- Joins the upright spine of a worn support frame to the bar across the wearer's hips.
- Datum: centre of the hip bar; y along the bar, z up, x forward.
- Hip bar: 20 mm square, corners 2.5 mm, with a 4.5 mm hole front to back at y 0.
- Spine tube: 25 mm square outside, 22 mm inside with 1.5 mm inner corners. Its lower end stands at z 12.5. Its side walls have 4.5 mm holes along y at z 22 and z 37.
- A second tube slides inside the spine and comes down to z 46, where it may rest.
- Sliding blocks on the hip bar come no nearer than y ±75.
- Load: 17 N·m tipping the spine forward, and up to 52 N·m for an instant.
- Worn indoors, with sweat.
- 800 a year.

The moment has to turn from an upright tube into twist in a level bar, so I hold both by their square shape and let the bolts only keep them together. One piece milled from 6061-T6 does this without a weld.

The hip bar passes through a 20.3 mm square way, 0.15 mm clear a side, in a block 28 mm long with 2.35 mm walls. The way's 2 mm corners run 28 mm deep and would need a long, slender cutter, so it is broached.

Above the block a 21.7 mm spigot stands 33.5 mm into the spine tube. Its 4 mm corners clear the tube's inner radius. It ends at z 46, where the inner tube comes down. An 18 mm bore takes out weight and leaves at least 1.85 mm of wall. That section has about 1,100 mm³, so 17 N·m gives 15 MPa and the 52 N·m blow 47 MPa. The spigot's bolt holes run along y, near the neutral axis of this bending.

CAD program (build123d, mm):

```python
"""Spine foot."""

from build123d import *

M3 = 3
M4 = 4
CLEAR = {M3: 3.4, M4: 4.5}
OUTER = 25
INNER_BOTTOM = 96
SPINE_TRAVEL = 50
FOOT_W, SPIGOT, SPIGOT_BORE, FOOT_BOLTS = 28, 21.7, 18, (22, 37)
SPIGOT_TOP = INNER_BOTTOM - SPINE_TRAVEL
WAY = 20.3
WAY_R = 2
LOW = (Align.CENTER, Align.CENTER, Align.MIN)
X, Y, Z = Vector(1, 0, 0), Vector(0, 1, 0), Vector(0, 0, 1)


def facing(at, way):
    """The place at a point whose z axis points that way."""
    return Plane(at, z_dir=way).location


def bore(at, way, d, depth, lead_in=0):
    with Locations(facing(at, way)):
        Cylinder(d / 2, depth, align=LOW, mode=Mode.SUBTRACT)
        if lead_in:
            Cone(d / 2 + lead_in, d / 2, lead_in, align=LOW, mode=Mode.SUBTRACT)


with BuildPart() as foot:
    Box(OUTER, FOOT_W, OUTER)
    with BuildSketch():
        RectangleRounded(SPIGOT, SPIGOT, 4)
    extrude(amount=SPIGOT_TOP)
    bore(Z * SPIGOT_TOP, -Z, SPIGOT_BORE, SPIGOT_TOP)
    with BuildSketch(Plane.XZ):
        RectangleRounded(WAY, WAY, WAY_R)
    extrude(amount=FOOT_W, both=True, mode=Mode.SUBTRACT)
    bore(X * OUTER / 2, -X, CLEAR[M4], OUTER)
    for z in FOOT_BOLTS:
        bore((0, OUTER / 2, z), -Y, CLEAR[M4], OUTER)

result = foot.part
```
